A gas-loaded hydraulic cylinder pulls on a robot arm's shoulder, and this part anchors its rear end to a pivot. It holds a sealed roller bearing of 60 × 95 × 46, centred on the origin, with the pivot along Z. The machine's wall stands at z = -46 and a cover plate at z = 44; the part swings between them. The cylinder tube, 76 mm outside and 63 mm inside, opened to 64 mm over its first 20 mm, starts at x = 60 and is welded on. The space behind its piston must breathe through a bought M8 × 1 breather, and the bearing needs an M6 grease nipple. The pull reaches 78 kN after a fast stroke on a hot day and rises and falls with each movement, from about 37 kN with the arm upright. It works indoors, in dust and splashes. Quantity: 1,000 a year.

I turn the eye from S355, which welds well to the tube. It is a thick ring 148 mm across and 86 mm wide, so 3 mm stays free on the wall's side and 1 mm at the cover.

The tube sets the diameter. A flat milled at x = 60 on a 74 mm radius is 86.6 mm across, enough to land a 76 mm tube and leave 5.3 mm at its sides for the weld. A spigot on the flat, 63.8 mm across and 2 mm high, centres the tube by its 64 mm bore.

The weld is the weak place, for it carries the whole pull. Round a tube with a square end there is room only for a fillet, and the 5 mm toward the eye's two faces hold its throat to 3.5 mm, or about 840 mm². A swing of 41 kN puts 49 MPa on it, and the root of a fillet lasts less than a million such swings. So the tube is welded through to the eye, and I ask its designer to bevel the end at 50° to a 1 mm nose. The full 6 mm wall gives about 1,300 mm² and a swing of 31 MPa, which a sound weld of this kind bears for good. Before any are made, a trial weld must be cut up to see that the root is sound.

The bevel is also why the tube is centred from inside. It takes off the surface that a seat round the tube would hold, and the seat's rim would stand in the torch's way. The spigot leaves the torch free, and the piston comes no nearer to it than 2.8 mm.

At the sides of the bearing at least 26.5 mm of ring remains. Less the grease hole, which runs through one of them, the two sides share 78 kN over about 4,600 mm², or 17 MPa on average.

The bearing enters from the cover's side against a shoulder at z = -23. No shoulder keeps it on the other side, so the seat is 94.98 mm, a light press. It is bored after welding, since the heat would pull a finished seat out of round.

A 4 mm vent through the spigot meets the breather's drilling, and a second hole leads grease to the bearing.

The model, in FreeCAD:

```python
"""Cylinder eye."""

import math
import FreeCAD as App
import Part
from FreeCAD import Vector

LEAD = 0.8      # chamfer at the mouth of a seat
SEAT = 0.02     # off the bore round a bearing that a shoulder keeps on one side only

X, Y, Z = Vector(1, 0, 0), Vector(0, 1, 0), Vector(0, 0, 1)


def turned(profile, origin, axis, across):
    """Revolves a half section of (radius, height) points about the axis through origin."""
    points = [origin + across * r + axis * h for r, h in profile]
    face = Part.Face(Part.makePolygon(points + points[:1]))
    return face.revolve(origin, axis, 360)


def tip(d, point=140):
    """Height of the cone that a drill leaves; point is the angle of the drill's point."""
    return d / 2 / math.tan(math.radians(point / 2))


EYE_D, EYE_WIDE, EYE_FLAT, EYE_BEARING = 148, 86, 60, (60, 95, 46)  # the barrel's bevelled end is welded through to the flat
SPIGOT_D, SPIGOT_HIGH = 63.8, 2  # it centres the barrel by its bore of 64

r, h = EYE_D / 2, EYE_WIDE / 2
shoulder = (EYE_BEARING[1] - 9) / 2
seat = (EYE_BEARING[1] - SEAT) / 2
EYE_SECTION = [
    (r - 2, -h), (r, -h + 2), (r, h - 2), (r - 2, h),
    (seat + LEAD, h), (seat, h - LEAD), (seat, -EYE_BEARING[2] / 2),
    (shoulder, -EYE_BEARING[2] / 2), (shoulder, -h + LEAD), (shoulder + LEAD, -h),
]
eye = turned(EYE_SECTION, Vector(0, 0, 0), Z, X)

# flat, round a spigot that is left standing and has a lead-in
r = SPIGOT_D / 2
spigot = turned([(0, 0), (r, 0), (r, SPIGOT_HIGH - LEAD), (r - LEAD, SPIGOT_HIGH), (0, SPIGOT_HIGH)],
                Vector(EYE_FLAT, 0, 0), X, Y)
flat = Part.makeBox(15, 110, 110, Vector(EYE_FLAT, -55, -55)).cut(spigot)

# breather thread, M8x1, 9 deep; the core hole runs on to 26
breather = turned([(0, 16), (8, 16), (8, 0), (4, 0), (4, -9), (3.5, -9), (3.5, -26), (0, -26 - tip(7))],
                  Vector(51, 46, 0), Y, X)

# nipple thread, M6x1, 8 deep; the core hole runs through to the bore
deep = (EYE_D - EYE_BEARING[1]) / 2
nipple = turned([(0, 2), (6, 2), (6, 0), (3, 0), (3, -8), (2.5, -8), (2.5, -deep), (0, -deep)],
                Vector(0, EYE_D / 2 - 1, 0), Y, X)

# vent, from the end of the spigot into the breather's core hole
depth = 8 + SPIGOT_HIGH
vent = turned([(0, 0), (2, 0), (2, -depth), (0, -depth - tip(4))],
              Vector(EYE_FLAT + SPIGOT_HIGH, 22, 0), X, Y)

result = eye.cut([flat, breather, nipple, vent]).removeSplitter()
Part.show(result)
```
